Every motor must carry its ratings, wiring and serial number where a fitter can read them from above. The place is the top of a painted steel cylinder, 140 mm in diameter and 113.5 mm long. Measured from the cylinder's front edge, a warning label takes the top as far as 45.5 mm; the rest is free to the rear edge. The text needs about 50 mm along the motor and 75 mm round it. In service the surface reaches some 90 °C, and it gets splashed, wiped and sometimes oiled. The print has to last as long as the motor. 12,000 a year, each with its own number.

Heat, oil and wiping rule out paper. Polyester film takes all three, bends easily round a 70 mm radius and can be printed one by one with serial numbers. It is die cut from adhesive-backed sheet, so it needs no holes in the shell.

The label is 61 mm long, which fits the 68 mm of free length with a few millimetres over for placing by hand. It covers 72° of the cylinder, or 88 mm round the curve. That holds the text with a margin, and its edges lie only 36° from the top, so everything can still be read from above.

The film is 0.3 mm thick with its adhesive. The corners have a 2 mm radius, because a sharp corner is where wiping starts to lift a label.

The model, in FreeCAD:

```python
"""Rating label, bent as it lies on the motor.

The z axis is the motor's own, forward positive, and +x points up.
z = 0 is the label's middle, 78.5 mm behind the cylinder's front edge.
"""

import FreeCAD as App
import Part
from FreeCAD import Vector

BODY_D = 140
BODY_R = BODY_D / 2
LABEL_T = 0.3
RATING_LABEL = (61, 72)


def sleeve(radius, thickness, length, angle=360):
    """A piece of a cylinder's wall, centred on the x axis."""
    r1, r2, h = radius, radius + thickness, length / 2
    profile = Part.Face(Part.makePolygon([
        Vector(r1, 0, -h),
        Vector(r1, 0, h),
        Vector(r2, 0, h),
        Vector(r2, 0, -h),
        Vector(r1, 0, -h),
    ]))
    profile.rotate(Vector(0, 0, 0), Vector(0, 0, 1), -angle / 2)
    return profile.revolve(Vector(0, 0, 0), Vector(0, 0, 1), angle)


size = RATING_LABEL

film = sleeve(BODY_R, LABEL_T, *size)
# the four short edges through the thickness, at the corners
corners = [e for e in film.Edges if e.Length < 2 * LABEL_T]
film = film.makeFillet(2, corners)

result = film
Part.show(result)
```
